In a 380 V motor, enamelled copper coils must be kept off the sharp, earthed steel of the stator's slots, also where the wires leave the core and bend. Every slot is 120 mm long; from the motor's axis it reaches from 41 to 58 mm radius, is 6 mm wide at the inner end and 10.4 at the floor, and has floor corners of 3.5 mm radius. The coils are drawn in from the bore, after which a separate wedge shuts the opening and needs 4.5 mm of overlap at each flank; with 24 slots a motor and 6,000 motors a year, 144,000 are needed.

Insulation steals room from copper, so the liner is thin: polyester film of 0.3 mm. Round a path of about 40 mm it takes 12 mm², or 9% of the slot.

The film is cut and folded hot into a channel that follows the slot's flanks and its rounded floor. It stays open toward the bore, because the coils enter there. Both legs run right up to 41 mm radius, so the wedge's 4.5 mm overlap lies on film and leaves no bare steel between the two.

The channel is 127 mm long and stands 3.5 mm out of the core at each end. These cuffs keep the wires off the edges of the end laminations and lengthen the path from copper to steel.

The model, in FreeCAD:

```python
"""Slot liner."""

import math

import FreeCAD as App
import Part
from FreeCAD import Vector

CORE_X = 165
CORE_L = 120
SLOT_TOP_R = 41
SLOT_FLOOR_R = 58
SLOT_TOP_W = 6
SLOT_FLOOR_W = 10.4
SLOT_CORNER = 3.5
LINER_T, LINER_CUFF = 0.3, 3.5


def slot_flank(r, inset):
    """Half a stator slot's width at a radius, less an inset."""
    return (SLOT_TOP_W + (SLOT_FLOOR_W - SLOT_TOP_W) * (r - SLOT_TOP_R) / (SLOT_FLOOR_R - SLOT_TOP_R)) / 2 - inset


def stator_slot(x, inset=0):
    """One slot along +y at a station x, less an inset at its flanks and floor"""
    floor = SLOT_FLOOR_R - inset
    a, b = slot_flank(SLOT_TOP_R, inset), slot_flank(floor, inset)
    radius = SLOT_CORNER - inset
    lean = math.atan2(b - a, floor - SLOT_TOP_R)

    # centre of the rounded corner on the +z side
    cy = floor - radius
    cz = b - radius / math.tan((math.pi / 2 - lean) / 2)

    def corner(angle, side):
        return Vector(x, cy + radius * math.cos(angle), side * (cz + radius * math.sin(angle)))

    flank = math.pi / 2 + lean
    top_low, top_high = Vector(x, SLOT_TOP_R, -a), Vector(x, SLOT_TOP_R, a)
    edges = [
        Part.LineSegment(top_low, corner(flank, -1)).toShape(),
        Part.Arc(corner(flank, -1), corner(flank / 2, -1), corner(0, -1)).toShape(),
        Part.LineSegment(corner(0, -1), corner(0, 1)).toShape(),
        Part.Arc(corner(0, 1), corner(flank / 2, 1), corner(flank, 1)).toShape(),
        Part.LineSegment(corner(flank, 1), top_high).toShape(),
        Part.LineSegment(top_high, top_low).toShape(),
    ]
    return Part.Face(Part.Wire(edges))


start = CORE_X - LINER_CUFF
length = Vector(CORE_L + 2 * LINER_CUFF, 0, 0)
liner = stator_slot(start).extrude(length).cut(stator_slot(start, LINER_T).extrude(length))

result = liner
Part.show(result)
```
